The hollow lower arm of an industrial robot has a round opening at its shoulder, 175 mm across, which this part must close against dust and fingers while a 31 mm cable bundle passes through on the shoulder's axis. Around the opening lies a milled rim of 209 mm outside diameter, with six M5 threads evenly spaced on a 192 mm circle. The arm swings through 240° and the bundle twists as it does so, but the part carries no other load; it comes off for cable repairs, and 300 are made a year.

With no load but a moving cable, a flat disc is enough: 3 mm S235 sheet, laser-cut without tooling. It is 206 mm across, so its edge stays 1.5 mm inside the milled rim, and it overlaps the opening by 15.5 mm all round.

The cable hole sits in the centre, on the swing axis, where the bundle mostly twists and hardly wanders. A bare sheet edge would cut into the cables, so the hole is 48 mm for a stock grommet with a 40 mm bore. That leaves 4.5 mm around the bundle, or 9 mm on one side when it lies against the bore: too narrow for a 12 mm test finger, but open to dust. So the cap as drawn does not keep dust out. The grommet must give way to one for the same hole with a ring of bristles in its bore, 10 mm long, which fill the gap and still let the bundle twist. Three open windows further up the arm, 62 by 88 mm, need lids as well, or dust gets in there.

Six 5.5 mm holes take M5 button-head screws, which a fitter can undo from outside. The disc is tumbled to take off the burrs, then powder-coated.

CAD program (FreeCAD, mm):

```python
"""Shoulder cap."""

import math
import FreeCAD as App
import Part
from FreeCAD import Vector

CLEAR = {3: 3.4, 4: 4.5, 5: 5.5, 6: 6.6, 8: 9, 10: 11, 12: 13.5, 16: 18}


def polar(radius, angle):
    return Vector(radius * math.cos(math.radians(angle)), radius * math.sin(math.radians(angle)), 0)


def ring(count, diameter, first=0):
    return [polar(diameter / 2, first + 360 * k / count) for k in range(count)]


cap = 104
opening = 88
cap_holes = ring(6, cap + opening, 30)

SHEET = 3
GROMMET_HOLE = 48

plate = Part.makeCylinder(cap - 1, SHEET)
openings = [Part.makeCylinder(GROMMET_HOLE / 2, SHEET)]
openings += [Part.makeCylinder(CLEAR[5] / 2, SHEET, spot) for spot in cap_holes]

result = plate.cut(openings)
Part.show(result)
```
